Thin skins on a drone's right tail panel buckle unless something supports them from inside. Design the filler; 60 a year. x runs outboard, y aft with the trailing edge at 0, z from the chord plane, in mm.

- It lies between ribs whose faces are at x 89 and 521, and ahead of a wall at y -60.
- Section: symmetrical aerofoil, 176 long and 21 deep at x 89; 148 and 18 at x 521. The skins are 0.6 thick and bonded on.
- A 12 mm spar, already in place, runs from (x -5, y -135) to (x 545, y -108) at z 0. The filler is laid over it from above.
- A servo frame with square corners fills x 112 to 208, from a straight front at y -139.3, which is 10 ahead of the spar's axis at x 112, to the rear wall.
- The servo's lead, three 1.4 mm wires, comes from the inner rib to that frame at y -95.
- It should add as little weight as possible.

Rigid closed-cell foam supports the whole skin at little weight and takes up no water. It is routed from a block, underside first.

The underside is planed flat from the rear edge to a line 62% of the chord ahead of the trailing edge, so the piece lies firmly on the table while the top is cut. The true surface differs from that flat by a few tenths, which the glue fills.

All grooves are open below, so the core drops over the spar. The spar's groove has a round top and is 12.3 mm wide. A second one, 9 mm wide, takes the servo's lead from the inner end to the frame.

The notch for the servo frame goes right through the foam. A router leaves 5 mm corners, so the notch is 5 mm deeper toward the nose than the frame, and the square corners clear them. A nose strip, about 24 mm wide at its narrowest, remains ahead of it and keeps the core in one piece.

The model, in build123d:

```python
"""Right tail core: the left one mirrored, so outboard is -x in the finished solid."""

import functools
import math
from build123d import *

class Sizes:
    """A named set of sizes."""

    def __init__(self, **sizes):
        self.__dict__.update(sizes)


GLUE = 0.1
SKIN = 0.6
PLY = 4
SPIGOT = 10
WING_SERVO = Sizes(long=36, thick=15, high=32, shaft=8, lug=7, grams=42, torque=2.2)
TAIL_SERVO = Sizes(long=30, thick=12, high=28, shaft=7, lug=6, grams=27, torque=1.4)
WING = Sizes(name="wing", surface="aileron", end="winglet", place=Pos(160, 332, 486) * Rot(0, 0.8, 0),
             joint=-23, root=0, tip=1570, chord=(365, 212), depth=(49, 25), camber=0.03,
             tips=[(1593, 2, 1, 203, 22, 0.026, 14), (1616, 10, 9, 178, 16, 0.02, 34), (1632, 24, 24, 134, 10, 0.01, 50), (1641, 32, 41, 58, 4, 0, 58)],
             spar_line=((-18, -212, 10.5), (1560, -137, 6.4)), spars=[(-18, 1200, 22, 18), (1100, 1560, 17.9, 16)],
             hinge=(-58, 4.6), nose=8, flap=(792, 1508), eye=1150, throw=20, servo=WING_SERVO,
             ribs=(787, 1513), way=(44, 46))
TAIL = Sizes(name="tail", surface="ruddervator", end="tail tip", place=Pos(0, 1178, 447) * Rot(0, -10.2, 0) * Rot(0, 0, 8),
             joint=-30, root=50, tip=560, chord=(182, 146), depth=(21.5, 18), camber=0,
             tips=[(580, 0, -2, 143, 15, 0, -12), (596, -2, -9, 132, 10, 0, -28), (606, -8, -18, 96, 4, 0, -38)],
             spar_line=((-5, -135, 0), (545, -108, 0)), spars=[(-5, 545, 12, 10)],
             hinge=(-43, 0), nose=6, flap=(92, 518), eye=204, throw=25, servo=TAIL_SERVO,
             ribs=(87, 523), way=(30, 26))
LINK = Sizes(long=44, arm=19, thick=2.5, pin=2, bore=2.03, offset=14, rod=3, clevis=15, fork=6)  # servo arm, pushrod and horn: a parallelogram
HINGE = Sizes(rod=4, bore=4.05, eye=4.5, wide=4, play=0.4, cove=5, web=13, gap=3)  # reamed bores; the middle eye locates the surface, which grows into its end gaps
CORE = Sizes(edge=-16, sole=0.62, play=0.3, corner=5, lead=9)  # rigid foam under the skins
CHANNEL = Sizes(wide=24, crown=4, lanes=[[(-334, -310), (-290, -280), (-106, -106), (-76, -76), (-46, -46)],
                                         [(-302, -262), (-264, -232), (-226, -202), (-163, -138), (-132, -108), (-101, -78), (-70, -48)],
                                         [(-252, -195), (-210, -166), (-135, -98)]])
BREATHER = Sizes(x=40, y=-289, r=10, proud=2, hole=2)  # vents the channels; its dome keeps running water off the hole
SERVO_FRAME = (-78, 18)
SERVO_COVER = (-75, 15)
CUT_R = 2.5  # corners routed in the skins
JOINER = Sizes(y=85, z=491.3, d=30, bore=26, sleeve=32, reach=496, stop=496.5)  # carries the wing's bending across the fuselage
TORQUE_TUBE = Sizes(y=-154, z=5.5, roll=3, wide=50, high=25, wall=2, corner=3, start=-12, trim=10)
BOOM = Sizes(nose=-500, point=808, draft=0, x=326, drop=39.5, seams=(-333, -30, 345, 668), rows=[
    (-500, 0, 9, 9, 9, 2.0, 2.0),
    (-484, 18, -3, 16, 8, 2.6, 2.2),
    (-450, 27, -13, 17, 6, 3.4, 2.4),
    (-405, 30, -17, 17, 4, 3.8, 2.6),
    (-335, 27, -20, 17, 2, 3.8, 2.8),
    (-200, 24, -20, 19, 0, 3.0, 2.8),
    (-100, 24, -20, 27, 2, 2.6, 2.8),
    (0, 24, -20, 49, 8, 2.6, 2.8),
    (160, 24, -20, 54, 10, 2.8, 2.8),
    (330, 24, -20, 35, 5, 2.6, 2.8),
    (480, 24, -20, 21, 1, 3.0, 2.8),
    (670, 27, -20, 17, 2, 3.8, 2.8),
    (740, 30, -18, 17, 4, 3.8, 2.6),
    (786, 22, -10, 17, 6, 3.2, 2.4),
    (808, 0, 8, 8, 8, 2.0, 2.0)])
BOOM_RIB = Sizes(thick=10, front=-292, rear=-76, bolts=((-278, -10.5), (-85, -4.5)), seat=12, thread=15, keel=(-196, -122, -13), outlet=(5, 24, 4))  # outlet: middle and width of the skin's opening round keel and leads, and its margin


def foil_point(chord, depth, camber, u, inset=0.0):
    """A point on a NACA four-digit section whose trailing edge is two skins thick: u runs from -1 below, round the nose, to 1 above."""
    def skin(u):
        f = u * u
        half = 5 * depth * (0.2969 * abs(u) - 0.126 * f - 0.3516 * f ** 2 + 0.2843 * f ** 3 - 0.1036 * f ** 4) + SKIN * f
        rise = camber * chord * (f * (0.8 - f) / 0.16 if f < 0.4 else (1 - f) * (f + 0.2) / 0.36)
        return Vector(0, chord * (f - 1), rise + math.copysign(half, u))
    along = (skin(u + 1e-6) - skin(u - 1e-6)).normalized()
    return skin(u) + Vector(0, along.Z, -along.Y) * inset


def foil_edge(foil, u0, u1, inset=0.0, count=12):
    at = lambda k: foil_point(*foil, u0 + (u1 - u0) * k / count, inset)
    ends = [(at(k + 0.001) - at(k - 0.001)) / 0.002 for k in (0, count)]
    return Edge.make_spline([at(k) for k in range(count + 1)], ends, parameters=list(range(count + 1)), scale=False)


def closed(*edges):
    """The edges in turn, each joined to the next by a straight line."""
    return Wire([e for a, b in zip(edges, edges[1:] + edges[:1]) for e in (a, Edge.make_line(a @ 1, b @ 0))])


def foil_wire(foil, inset=0.0, fore=None, aft=0.0):
    """The section on x = 0, between y = fore (or its nose) and y = aft."""
    last = math.sqrt(1 + aft / foil[0])
    if fore is None:
        return closed(foil_edge(foil, -last, last, inset, 24))
    first = math.sqrt(1 + fore / foil[0])
    return closed(foil_edge(foil, -last, -first, inset, 6), foil_edge(foil, first, last, inset, 6))


def panel_foil(panel, x):
    t = max(x, panel.joint) / panel.tip
    return (*(a + (b - a) * t for a, b in (panel.chord, panel.depth)), panel.camber)


def panel_height(panel, x, y, side, inset=0.0):
    foil = panel_foil(panel, x)
    return foil_point(*foil, side * math.sqrt(1 + y / foil[0]), inset).Z


def panel_middle(panel, x, y):
    return (panel_height(panel, x, y, 1) + panel_height(panel, x, y, -1)) / 2


def panel_body(panel, x0, x1, inset=0.0, fore=None, aft=0.0):
    return Solid.make_loft([Pos(X=x) * foil_wire(panel_foil(panel, x), inset, fore, aft) for x in (x0, x1)], ruled=True)


def spar_at(panel, x):
    a, b = map(Vector, panel.spar_line)
    return a + (b - a) * ((x - a.X) / (b.X - a.X))


def spar_d(panel, x):
    return next(d for _, end, d, _ in panel.spars if x < end)


def way_at(panel, x):
    """The middle of the cable way behind the spar."""
    y = spar_at(panel, x).Y + panel.way[0]
    return Vector(x, y, panel_middle(panel, x, y))


def in_wing(x, y, z):
    return (WING.place.inverse() * Pos(x, y, z)).position


def servo_at(panel):
    """Where the servo's axis meets its arm."""
    return Vector(panel.eye - LINK.offset, panel.hinge[0] - LINK.long, panel.hinge[1])


def servo_hatch(panel):
    """Middle and size of the opening under the servo."""
    s, at = panel.servo, servo_at(panel)
    return (at.X + sum(SERVO_COVER) / 2, at.Y + s.shaft - s.long / 2), (SERVO_COVER[1] - SERVO_COVER[0], s.long + 2 * s.lug + 5)


def skin_openings(panel, side):
    """Middle and size of each opening routed in a skin: the control surface's cove, and below, the servo and the boom."""
    cove = panel.hinge[0] - HINGE.cove
    openings = [((sum(panel.flap) / 2, cove / 2 + 5), (panel.flap[1] - panel.flap[0] + 2 * HINGE.gap, 10 - cove))]
    if side < 0:
        openings.append(servo_hatch(panel))
    if side < 0 and panel is WING:
        openings += [((BOOM.x, y), (20, 20)) for y, _ in BOOM_RIB.bolts]
        (fore, aft, _), (x, wide, margin) = BOOM_RIB.keel, BOOM_RIB.outlet
        openings.append(((BOOM.x + x, (fore + aft) / 2), (wide, aft - fore + 2 * margin)))
    return openings


def breather_centre():
    b = BREATHER
    return Vector(b.x, b.y, panel_height(WING, b.x, b.y, -1) + b.r - b.proud)


@functools.cache
def skin(panel, side):
    """The upper (1) or lower (-1) skin of a left panel, parted on the chord."""
    def section(x):
        foil = panel_foil(panel, x)
        return Pos(X=x) * closed(foil_edge(foil, 0, side), foil_edge(foil, side, 0, SKIN))

    with BuildPart() as sheet:
        add(Solid.make_loft([section(panel.root), section(panel.tip)], ruled=True))
        with BuildSketch():
            for middle, size in skin_openings(panel, side):
                with Locations(middle):
                    RectangleRounded(*size, CUT_R)
        extrude(amount=50, both=True, mode=Mode.SUBTRACT)
        if panel is WING and side < 0:
            add(Pos(breather_centre()) * Solid.make_sphere(BREATHER.r) - panel_body(WING, 0, 2 * BREATHER.x, SKIN / 2, aft=CORE.edge))
            with Locations(breather_centre()):
                Sphere(BREATHER.r - SKIN, mode=Mode.SUBTRACT)
                Hole(BREATHER.hole / 2, 2 * BREATHER.r)
    return sheet.part


def web_y(panel):
    """The front face of the web that closes the cove."""
    return panel.hinge[0] - HINGE.web - PLY


def core_ends(panel, k):
    """x of a core's two ends, and y of its rear edge."""
    inner, outer = panel.ribs
    bays = [(inner + PLY / 2, outer - PLY / 2, web_y(panel) - GLUE)]
    if panel is WING:
        bays = [(WING.root + SPIGOT, BOOM.x - BOOM_RIB.thick / 2, CORE.edge), (BOOM.x + BOOM_RIB.thick / 2, inner - PLY / 2, CORE.edge), *bays]
    x0, x1, aft = bays[k]
    return x0 + GLUE, x1 - GLUE, aft


def core_sole(panel, k):
    """A core's underside is planed flat from its rear edge to a share of the chord; the glue fills the few tenths."""
    x0, x1, aft = core_ends(panel, k)
    spots = [(x0, aft), *((x, -CORE.sole * panel_foil(panel, x)[0]) for x in (x0, x1))]
    a, b, c = (Vector(x, y, panel_height(panel, x, y, -1, SKIN + 1.5 * GLUE)) for x, y in spots)
    up = (b - a).cross(c - a)
    return Plane(a, x_dir=Vector(0, 1, 0).cross(up), z_dir=up)


def lead_way(panel):
    """The servo's lead, from the torque tube's mouth or the first rib to the servo frame."""
    at, s, tube = servo_at(panel), panel.servo, TORQUE_TUBE
    face = Vector(at.X + SERVO_FRAME[0], at.Y + s.shaft - s.long / 2, at.Z)
    if panel is WING:
        return [Vector(BOOM.x + 20, tube.y - 14, tube.z - 5), way_at(panel, panel.ribs[0]), face]
    return [Vector(panel.ribs[0], face.Y, face.Z), face]


def core_grooves(panel, k):
    """Both ends and the width of each round groove, open below, that a core has for tubes and leads, and to lighten it."""
    (x0, x1, _), frame_x = core_ends(panel, k), servo_at(panel).X + sum(SERVO_FRAME) / 2
    steps = [0, frame_x, panel.tip] if len(panel.spars) > 1 else [0, panel.tip]
    grooves = [(spar_at(panel, a), spar_at(panel, b), d + CORE.play) for a, b, (*_, d, _) in zip(steps, steps[1:], panel.spars)]
    if panel is TAIL:
        grooves.append((*lead_way(panel), CORE.lead))
    else:
        under_crown = lambda x, y: Vector(x, y, panel_height(WING, x, y, 1, SKIN + GLUE) - CHANNEL.crown - CHANNEL.wide / 2)
        grooves += [(*map(under_crown, (x0, x1), lane), CHANNEL.wide) for lane in CHANNEL.lanes[k]]
        grooves.append((*(in_wing(WING.place.position.X + x, JOINER.y, JOINER.z) for x in (0, BOOM.x)), JOINER.sleeve + CORE.play))
    at = lambda a, b, x: a + (b - a) * ((x - a.X) / (b.X - a.X))
    return [(at(a, b, max(a.X, x0) - 6), at(a, b, min(b.X, x1) + 6), d) for a, b, d in grooves if min(b.X, x1) - max(a.X, x0) > 10]


def core_pockets(panel, k):
    """The pockets in a core's underside: the point that each is centred on, its size, and its floor above that point."""
    if panel is not WING:
        return []
    tube = TORQUE_TUBE
    cradles = [(Vector(BOOM.x, y, z), (24, 24), 2) for y, z in BOOM_RIB.bolts]
    return [[*cradles, (Vector(BOOM.x / 2, tube.y, tube.z), (BOOM.x + 2 * CORE.corner, tube.wide + CORE.play), tube.high / 2 + CORE.play)],
            [*cradles, (in_wing(JOINER.stop, JOINER.y, JOINER.z), (24, JOINER.sleeve + 1), JOINER.sleeve / 2 + CORE.play),
             (Vector(BOOM.x + 6, tube.y, tube.z), (24, tube.wide), tube.high / 2)],  # the leads turn down to the boom
            [(spar_at(WING, WING.spars[0][1] - 25), (64, 27), WING.spars[0][2] / 2 + CORE.play)]][k]


def servo_notch(panel):
    """Middle and size of the notch for the servo frame."""
    x0, x1 = (servo_at(panel).X + dx for dx in SERVO_FRAME)
    front = spar_at(panel, x0).Y - spar_d(panel, x0) / 2 - 4 - CORE.corner
    return Vector((x0 + x1) / 2, front / 2, 0), (x1 - x0 + 2 * GLUE, -front)


@functools.cache
def core(panel, k):
    """Bonded to both skins, so that they can't buckle, and round the spar. Its walls stand square to its sole."""
    (x0, x1, aft), sole = core_ends(panel, k), core_sole(panel, k)
    with BuildPart() as foam:
        add(panel_body(panel, x0, x1, SKIN + GLUE, aft=aft))
        split(bisect_by=sole, keep=Keep.TOP)
        split(bisect_by=Plane(sole.origin - sole.y_dir * GLUE, z_dir=sole.y_dir), keep=Keep.BOTTOM)
        for a, b, d in core_grooves(panel, k):
            side, up, down = sole.y_dir * d / 2, sole.z_dir * d / 2, sole.z_dir * -40
            arch = closed(Edge.make_three_point_arc(a - side, a + up, a + side), Edge.make_line(a + side + down, a - side + down))
            add(Solid.extrude(Face(arch), b - a), mode=Mode.SUBTRACT)
        for middle, size, floor in [*core_pockets(panel, k), (*servo_notch(panel), 50)]:
            with BuildSketch(Plane(middle, sole.x_dir, sole.z_dir).offset(floor)):
                RectangleRounded(*size, CORE.corner)
            extrude(amount=-80, mode=Mode.SUBTRACT)
    return foam.part


left = core(TAIL, 0)

with BuildPart() as right:
    mirror(left, Plane.YZ)

result = right.part
```
